The sprung stage of a monitor arm has screw heads, a pin and the gap between two links in view on its right side. This part hides them and keeps fingers out.

Datum: the upper link's rear pivot, x toward its front pivot at 280 mm, heights from the pivot line.

- The upper link's side face is 20 mm from the arm's middle plane. The lower link's pivot line is up to 25 mm below.
- To clear inside: a screw stack at x = 280, whose springs are 16 mm across up to 3.7 mm proud of the face and whose 12 mm head ends 5.5 mm proud, and a pin end 3.5 mm proud at x = 216.
- The link has three 8 mm holes through a 3 mm wall, at x = 45, 140 and 240, on the pivot line. The cover goes on and comes off there without tools.
- Between cover and link, hole spacing can differ by 0.46 mm.
- It moves with the upper link.
- Indoor, 5 to 40 °C; 20,000 a year.

A light shell that snaps on suits moulded ABS. It has 2 mm walls and bulges 10 mm outward, which leaves up to 8 mm inside. That is deep enough for the screw stack. The stack also sets the place of the rounded front end: 1 mm further back, it would cut about 0.1 mm into the edge of the stack's springs, and here it clears them by 0.7 mm. The cover runs from 7 mm behind the rear pivot to 12 mm past the front one, and from 13 mm above the pivot line to 32 below, so it also covers the gap to the lower link. All its sides lean inward toward the outside, which gives the mould its draft. It stands 0.3 mm off the link and doesn't rub.

Three split studs hold it. Each has two prongs, one above the other, with barbs that catch 0.45 mm behind the wall. The barbs are ramped at 45 degrees, so a firm pull frees them.

Three tight studs would fight over the hole spacing. Only the middle one fits closely, 7.8 mm in the 8 mm hole. The outer two are 7.4 mm, and since the prongs are only 3.6 mm wide along the link, each can float 0.55 mm either way. That covers the 0.46 mm.

The part in FreeCAD (millimetres):

```python
"""Right cover."""

import FreeCAD as App
import Part
from FreeCAD import Vector

R = 20  # from the arm's middle plane to the link's side face
STUD_HOLE, STUD_WALL = 8, 3  # the covers' split studs snap through such a hole
STUD_SNUG, STUD_FREE = 0.1, 0.3  # play round a stud's neck: a side cover's middle stud locates it, and the outer two float
LINK = 280
COVER_OUTSIDE = [(0, 13, -32, 0), (4, 12, -30, 0.8), (7.5, 8.5, -20, 3), (9.4, 4.5, -8, 6.5), (10, 2, -2, 10)]
COVER_INSIDE = [(-0.5, 11.1, -30.1, 1.9), (3.3, 10.2, -28.3, 2.6), (5.9, 7.3, -19.3, 4.6), (7.4, 4, -7.8, 8), (8, 2, -2, 11)]
COVER_REAR = [(12, 0), (-8, 0), (-3, 0.4), (14, 1), (40, 1)]  # poles of the ends: in from the tip, and share of the way down
COVER_FRONT = [(16, 0), (-2, 0), (-9, 0.45), (8, 1), (34, 1)]
COVER_Y, COVER_TIPS = R + 0.3, (-7, LINK + 12.5)  # the front end clears the springs of the screw stack
STUDS = (45, 140, 240)


def side_face(points, y=0):
    corners = [Vector(x, y, z) for x, z in points]
    return Part.Face(Part.makePolygon(corners + corners[:1]))


def split_stud(length, play=STUD_SNUG):
    """Two prongs whose barbs catch under z = 0 with a 45 degree ramp, so that a pull frees them. Their root is at z = length."""
    r = STUD_HOLE / 2
    ring = side_face(
        [(2.8, -2.8), (r - 0.4, -2.8), (r + 0.45, -0.9), (r + 0.45, -0.45), (r - play, play), (r - play, STUD_WALL + 0.05), (r + 0.45, STUD_WALL + 0.05),
         (r + 0.45 + length / 90, length), (2.8 - length / 90, length)]
    ).revolve(Vector(0, 0, 0), Vector(0, 0, 1), 360)
    prongs = side_face(
        [(1.8, -3), (1.8 + length / 90, length), (-1.8 - length / 90, length), (-1.8, -3)], -2 * r
    ).extrude(Vector(0, 4 * r, 0))
    return ring.common(prongs)


def bezier(poles):
    curve = Part.BezierCurve()
    curve.setPoles(poles)
    return curve.toShape()


def cover_body(levels):
    sections = []
    for height, top, bottom, inset in levels:
        rear, front = [
            [Vector(tip + way * (inset + x * (top - bottom) / 45), -COVER_Y - height, top + (bottom - top) * share) for x, share in shape]
            for tip, way, shape in zip(COVER_TIPS, (1, -1), (COVER_REAR, COVER_FRONT))
        ]
        sections.append(Part.Wire([
            bezier(rear),
            Part.makeLine(rear[-1], front[-1]),
            bezier(front[::-1]),
            Part.makeLine(front[0], rear[0]),
        ]))
    return Part.makeLoft(sections, True, False, False, 8)  # solid, not ruled, not closed, degree up to 8


cover = cover_body(COVER_OUTSIDE).cut(cover_body(COVER_INSIDE))
for x, play in zip(STUDS, (STUD_FREE, STUD_SNUG, STUD_FREE)):
    stud = split_stud(12, play).rotated(Vector(0, 0, 0), Vector(1, 0, 0), 90)
    cover = cover.fuse(stud.translated(Vector(x, STUD_WALL - R, 0)))

result = cover
Part.show(result)
```
